- Holds two encoder readers, a brake solenoid and a cable sleeve's bearing above a motor.
- Datum: joint axis and the tops of four housing posts, M3 at R49.5, 45° and every 90°. Their inner flanks are milled to R46; the wall is at R54.
- Bearing: 27 outside, 4 wide, centred 0 mm from the datum height; top flange Ø28.5 x 0.8. Too thin to press.
- Optical disc: track R23, top at -5.9. Reader 3 thick, gap 0.9, at -58°.
- Magnet ring: R13.8, +3 to +5. Reader 6 deep, gap 0.4, at -122°.
- Each reader: Ø3 peg, two M2 screws 11 apart.
- Solenoid: R39 at 90°, Ø4 rod, two M2 11 apart.
- M2 threads for a wire guard (x 38.5, y ±4.5) and a loom post (R19 and R23.2 at 90°).
- Loads: a few newtons.
- 4,500 yearly.

The encoder gaps need one flat, well-centred plate. It starts as a laser-cut blank of 4 mm 5052-H32, since the outline is only a disc with arms to the posts, solenoid and guard. Laser edges aren't accurate enough for a bearing, so the blank's hole is left about 0.4 mm small on the radius.

Milling then adds the fits. A 2 mm step at R45.98 drops between the posts with 0.02 mm of play and centres the plate. The bearing's seat has 0.01 mm of play, for bonding, and a shallow recess takes its flange.

With the step, the underside lies at -2 and the top at +2. A 3 mm reader hung below then leaves 0.9 mm to the disc. Each reader's peg has its own Ø3 hole, so the screws only hold it and set its angle. The heads of the readers' and the solenoid's screws are sunk 2 mm, and the solenoid's rod passes through a Ø5.2 hole.

CAD program (CadQuery, mm):

```python
"""Large carrier plate. Here z = 0 is its underside; the brief's datum, the tops of the posts, lies at z = 2."""

import cadquery as cq

FIT = 0.02
CARRIER_AT, CARRIER_T, POST_AT = 20, 4, 22
MAGNET_WIDE = 4
SOLENOID = (11, 14, 15)
SOLENOID_SCREWS = 11
SOLENOID_INSET = 1
PUSH_ROD_HOLE = 5.2
READER_SCREWS, READER_PEG = 11, 3  # between the two screws of an encoder's reader, and the peg that locates it
TRACK_INSET = 2
READER_ASIDE = 32  # each reader's angle from the notch that its cable takes
SLEEVE_FLANGE = (0.75, 0.8)
GUARD, GUARD_SCREWS, GUARD_SCREW_AT = (10, 16, 24, 1.5), 9, 6.5
LOOM_POST_ANGLE = 90
LOOM_POST_SCREWS = (19, 23.2)
LOOM_POST_END = 25.5


class LARGE:
    """Sizes of a joint. Its axis is z, with the cap above and the output below; the side port's axis is x."""
    radius = 58
    posts = ((45, 59.6), (135, 50.6), (225, 50.6), (315, 59.6))  # cap screws: angle, floor of the pocket
    post_circle = 49.5
    sleeve_r = 10
    sleeve_bearing_r = 13.5
    pin_circle = 40
    pin_angle = 90
    disc_r = 25
    register = (46, 19.5)  # the posts' milled flanks, which centre the carrier: radius, and down to where
    notch = (43, 21)  # cable notch of the board: where it begins, half width
    sensor_way = -90


CLEARANCE = {2: 2.4, 3: 3.4, 4: 4.5, 5: 5.5, 6: 6.6, 8: 8.5}
HEAD = {2: 3.8, 3: 5.5, 4: 7, 6: 10, 8: 13}  # ISO 4762


def around(radius, angles):
    return [cq.Location((0, 0, 0), (0, 0, 1), a) * cq.Location((radius, 0, 0)) for a in angles]


def magnet_bore(s):
    return s.sleeve_r - 0.2


def optical_place(s):
    return around(s.disc_r - TRACK_INSET, [s.sensor_way + READER_ASIDE])[0]


def magnetic_place(s):
    return around(magnet_bore(s) + MAGNET_WIDE + 3.4, [s.sensor_way - READER_ASIDE])[0]


def solenoid_place(s):
    return around(s.pin_circle - SOLENOID_INSET, [s.pin_angle])[0]


def pair(place, apart):
    return [place * cq.Location((0, side * apart / 2, 0)) for side in (1, -1)]


def guard_face(s):
    return s.notch[0] + 2


def carrier_threads(s):
    """For the wire guard and the loom post."""
    guard_screws = pair(cq.Location((guard_face(s) - GUARD_SCREW_AT, 0, 0)), GUARD_SCREWS)
    loom_post_screws = [around(x, [LOOM_POST_ANGLE])[0] for x in LOOM_POST_SCREWS]
    return on_carrier(guard_screws + loom_post_screws)


def on_carrier(places):
    return [p.toTuple()[0][:2] for p in places]


def carrier_screws(s):
    """Those that go in from below, and those from above."""
    return pair(solenoid_place(s), SOLENOID_SCREWS) + pair(magnetic_place(s), READER_SCREWS), pair(optical_place(s), READER_SCREWS)


def carrier_seat(s):
    """Radii for the sleeve's bearing, which is too thin to be pressed, and for its flange."""
    return s.sleeve_bearing_r + 0.01, s.sleeve_bearing_r + SLEEVE_FLANGE[0] + 0.15


def carrier_blank(s):
    arms = [(a, s.post_circle + 3.6, 7) for a, _ in s.posts] + [
        (s.pin_angle, s.pin_circle + 4, SOLENOID[1] + 4),
        (0, guard_face(s) - GUARD[3] - 1, GUARD_SCREWS + 7),
        (LOOM_POST_ANGLE, LOOM_POST_END + 0.5, 14),
    ]
    plate = cq.Workplane("XY").circle(s.disc_r + 4).extrude(CARRIER_T)
    for angle, reach, wide in arms:
        arm = (
            cq.Workplane("XY")
            .box(reach, wide, CARRIER_T, centered=(False, True, False))
            .edges("|Z").fillet(2.5)
            .rotate((0, 0, 0), (0, 0, 1), angle)
        )
        plate = plate.union(arm)
    return plate


s = LARGE

step, (below, above), (seat, recess) = POST_AT - CARRIER_AT, carrier_screws(s), carrier_seat(s)
underside = cq.Workplane("XY")
top = cq.Workplane("XY", origin=(0, 0, CARRIER_T))

piece = carrier_blank(s).cut(
    cq.Workplane("XY").circle(s.radius).circle(s.register[0] - FIT).extrude(step)
)
piece = (
    piece.copyWorkplane(top)
    .pushPoints([(0, 0)]).cboreHole(2 * seat, 2 * recess, SLEEVE_FLANGE[1])
    .pushPoints(on_carrier(around(s.post_circle, [a for a, _ in s.posts]))).hole(CLEARANCE[3])
    .pushPoints(on_carrier([solenoid_place(s)])).hole(PUSH_ROD_HOLE)
    .pushPoints(on_carrier([optical_place(s), magnetic_place(s)])).hole(READER_PEG)
    .pushPoints(on_carrier(below)).hole(CLEARANCE[2])
    .pushPoints(on_carrier(above)).cboreHole(CLEARANCE[2], HEAD[2] + 0.4, CARRIER_T - step)
    .pushPoints(carrier_threads(s)).hole(2)
    .copyWorkplane(underside)
    .pushPoints(on_carrier(below)).circle((HEAD[2] + 0.4) / 2).cutBlind(step)
)

result = piece
```
